Under a servo motor's terminal box, a gasket must keep water jets out of two lead holes and out of a joint in the motor's frame. Take the middle of the box as origin, x along the motor. The box's underside is 85 x 54 mm with slightly chamfered edges, and metal feet 7 mm square at (±27, ±17.5) hold it 1.5 mm above the frame. The joint crosses at x = -1, and the surfaces beside it may differ by 0.1 mm in height. Grommets 16 mm across sit at (29, 5) and (-15, -12). Open 4 mm screw holes pass through the box's floor at (±38.5, ±23). The place is warm, near 96 °C. One per motor makes 3,000 a year.

The gap is fixed at 1.5 mm, so the thickness sets the squeeze. A 2 mm sheet is squeezed by 0.5 mm, and a step of 0.1 mm at the joint still leaves 0.4 mm. Nitrile stands 96 °C with little to spare, and a steel-rule die cuts the outline cheaply.

The frame is 82 x 51 mm outside, just inside the box's edges, with sides 3.5 mm wide. That leaves 1 mm to the feet, so the rubber can bulge without getting under them. At the corners it widens inward and covers the four open screw holes from below.

A perimeter alone would not be enough: water could travel along the frame's joint and come up inside. A bar 5 mm wide, centred at x = -1, covers the joint by 2.5 mm on each side. It leaves one opening for each grommet.

CAD program (CadQuery, mm):

```python
"""Base gasket. A frame, with a bar that covers the seam between housing and shield."""

import cadquery as cq

FLANGE_T = 10
HOUSING_L = 172
SHIELD_X = -FLANGE_T - HOUSING_L
BOX_X = -181
BOX_L = 85
BOX_W = 54
BOX_RIM = 3
GASKET_W = 3.2
BASE_GASKET_T = 2
BASE_GASKET_W = 3.5
SEAM_BAR = 5
CORNER_PAD = 7


def box_plan(inset, corner_cut, height, radius=0.5):
    """The box's plan, set in from its sides and cut back round the four lid screws."""
    corners = (
        cq.Workplane("XY")
        .rarray(BOX_L, BOX_W, 2, 2)
        .rect(2 * corner_cut, 2 * corner_cut)
        .extrude(height)
        .edges("|Z")
        .fillet(corner_cut - max(4, inset + radius + 0.1))
    )
    return (
        cq.Workplane("XY")
        .rect(BOX_L - 2 * inset, BOX_W - 2 * inset)
        .extrude(height)
        .cut(corners)
        .edges("|Z")
        .filter(
            lambda e: abs(e.Center().x) > BOX_L / 2 - inset - 0.01
            or abs(e.Center().y) > BOX_W / 2 - inset - 0.01
        )
        .fillet(radius)
    )


seam_bar = (
    cq.Workplane("XY")
    .center(SHIELD_X - BOX_X, 0)
    .rect(SEAM_BAR, BOX_W - BOX_RIM)
    .extrude(BASE_GASKET_T)
)

gasket = (
    cq.Workplane("XY")
    .rect(BOX_L - BOX_RIM, BOX_W - BOX_RIM)
    .extrude(BASE_GASKET_T)
    .edges("|Z")
    .fillet(1.5)
    .cut(box_plan(BOX_RIM / 2 + BASE_GASKET_W, CORNER_PAD + GASKET_W, BASE_GASKET_T))
    .union(seam_bar)
)

result = gasket
```
